A tub with one battery and the switchgear of an outdoor carrier needs a cover that service staff take off often. Heights are from the tub's underside; x is forward and y left of its middle.
- The tub is 120 mm (x) by 226 mm (y) outside, with its rim at 120 mm.
- M5 threads in its two end walls lie at x = 18, 112 mm up.
- On its front wall two tongues, 30 mm wide, rise to 188 mm at y = -89 and y = 30. A lead passes through each at 176 mm, in a grommet 16 mm across. The cover must come off without undoing these leads.
- The battery's top is at 171.5 mm. A 20 mm foam pad under the cover must be squeezed by 2 mm to hold it down.
- A switch knob on the rear wall reaches up to 97 mm.
- Rain and spray; 300 a year.

The squeezed pad puts the inside of the top at 171.5 + 18 = 189.5 mm. Walls 87 mm deep then end at 104 mm: 16 mm below the tub's rim, so rain runs off outside, and 7 mm above the knob.

The outside is 125 x 231 mm in 1.5 mm sheet. That leaves 1 mm of play a side for the scatter of two folded and painted boxes, and the tall walls spring in under the screws.

Two slots 18 mm wide, open at the bottom edge, pass over the grommets when the hood is lifted. The tongues behind them are 6 mm wider on each side and keep spray out.

It is 5052 aluminium, laser-cut, folded, welded at the top's corners and painted. It weighs about 0.35 kg, a third of steel, and doesn't rust where handling scrapes the paint. Two 5.5 mm holes take the screws. All cut rims are broken by 0.3 mm for bare hands.

Folding alone would let rain in: where the bends meet, it leaves each of the top's four corners an open notch, 3 x 3 mm. These notches are welded shut and dressed to the bends' radius ahead of painting, 4 mm down from the top and no further, so that the walls can still spring. Below the weld each corner stays a slit 0.7 mm wide, and 67 mm of it lies above the tub's rim, where spray would get in. This length is closed from inside, after painting, with a bead of elastic sealant, which gives as the walls spring. The model below has the welds; the sealant isn't drawn.

The part in CadQuery (millimetres):

```python
"""Switch hood, drawn upside down about the tub's middle: z = 0 is the top's outer face, 191 mm above the tub's underside, and z runs down; x is forward and y to the right."""

import cadquery as cq

SIDES = (1, -1)  # left, right
BRUSHED_EDGE = 0.3  # break on the cut edges of what is too large to tumble
SHEET, SHEET_PLAY = 1.5, 1  # bent over a radius of one thickness; the play takes the scatter of two folded and painted pans, whose tall walls spring together under the screws
HOOD_TOP, HOOD_H, HOOD_SCREW_Z = 298, 87, 219  # from the ground, but HOOD_H is the depth of the hood
SWITCH_BOX, BATTERY_BOX = (-54, -10, 120, 226), (138, -27, 242, 192)  # middle, length and width of each tub
SWITCH_STUDS = (-36,)  # their x
POLE_Y = 72
BLOCK_Y = BATTERY_BOX[1]
LINK_Y, RETURN_Y = BLOCK_Y - POLE_Y, 20  # leads between the boxes
LEAD_SLOT, LEAD_SLOT_TOP = 18, 292  # they pass through tongues on the tubs, which close the hoods' slots
LEAD_WAY_L, LEAD_WAY_CORNER = 100, 8
M5_HOLE = 5.5
CORNER_GAP, EAR_FROM = 0.2, 1  # at a pan's corners

length, width, height = SWITCH_BOX[2] + 2 * (SHEET + SHEET_PLAY), SWITCH_BOX[3] + 2 * (SHEET + SHEET_PLAY), HOOD_H
bend = 2 * SHEET


def folded(plane, span, across):
    """The base with two opposite walls, and the ears that lengthen the walls above the bends."""
    walls = (
        cq.Workplane(plane)
        .moveTo(-span / 2, height)
        .lineTo(-span / 2, bend)
        .tangentArcPoint((bend, -bend))
        .lineTo(span / 2 - bend, 0)
        .tangentArcPoint((bend, bend))
        .lineTo(span / 2, height)
        .lineTo(span / 2 - SHEET, height)
        .lineTo(span / 2 - SHEET, bend)
        .tangentArcPoint((-SHEET, -SHEET))
        .lineTo(-span / 2 + bend, SHEET)
        .tangentArcPoint((-SHEET, SHEET))
        .lineTo(-span / 2 + SHEET, height)
        .close()
        .extrude(across / 2 - bend, both=True)
    )
    ears = (
        cq.Workplane(plane)
        .pushPoints([(s * (span - SHEET) / 2, (height + bend + EAR_FROM) / 2) for s in SIDES])
        .rect(SHEET, height - bend - EAR_FROM)
        .extrude(across / 2 - SHEET - CORNER_GAP, both=True)
    )
    return walls.union(ears)


# fills the notch where two bends meet, and is dressed to their radius
weld = (
    cq.Workplane("XZ")
    .moveTo(bend, bend)
    .lineTo(bend, bend + EAR_FROM)
    .lineTo(0, bend + EAR_FROM)
    .lineTo(0, 0)
    .tangentArcPoint((bend, bend), relative=False) if False else
    cq.Workplane("XZ")
    .lineTo(0, bend + EAR_FROM)
    .lineTo(bend, bend + EAR_FROM)
    .lineTo(bend, bend)
    .tangentArcPoint((-bend, -bend))
    .close()
    .revolve(90, (0, 0, 0), (0, 1, 0))
)

box = folded("XZ", length, width).union(folded("YZ", width, length))

slots = (
    cq.Workplane("YZ", origin=(length / 2, 0, 0))
    .pushPoints([(SWITCH_BOX[1] - y, HOOD_TOP - LEAD_SLOT_TOP + LEAD_WAY_L / 2) for y in (LINK_Y, RETURN_Y)])
    .rect(LEAD_SLOT, LEAD_WAY_L)
    .extrude(2 * SHEET, both=True)
    .edges("|X")
    .fillet(LEAD_WAY_CORNER)
)
box = box.cut(slots)

# both sides of the walls' rims, ends and slots
box = box.edges().filter(lambda e: e.Center().z > 2 * bend and abs(e.Length() - SHEET) > 1e-3).chamfer(BRUSHED_EDGE)

# Welded before painting. The slits below the welds are sealed from inside after it, as far as the tub's rim; the sealant isn't drawn
for x, y, turn in ((1, 1, 0), (-1, 1, 90), (-1, -1, 180), (1, -1, 270)):
    box = box.union(weld.rotate((0, 0, 0), (0, 0, 1), turn).translate((x * (length / 2 - bend), y * (width / 2 - bend), 0)))

screw_holes = (
    cq.Workplane("XZ")
    .pushPoints([(x - SWITCH_BOX[0], HOOD_TOP - HOOD_SCREW_Z) for x in SWITCH_STUDS])
    .circle(M5_HOLE / 2)
    .extrude(width, both=True)
)
result = box.cut(screw_holes)
```
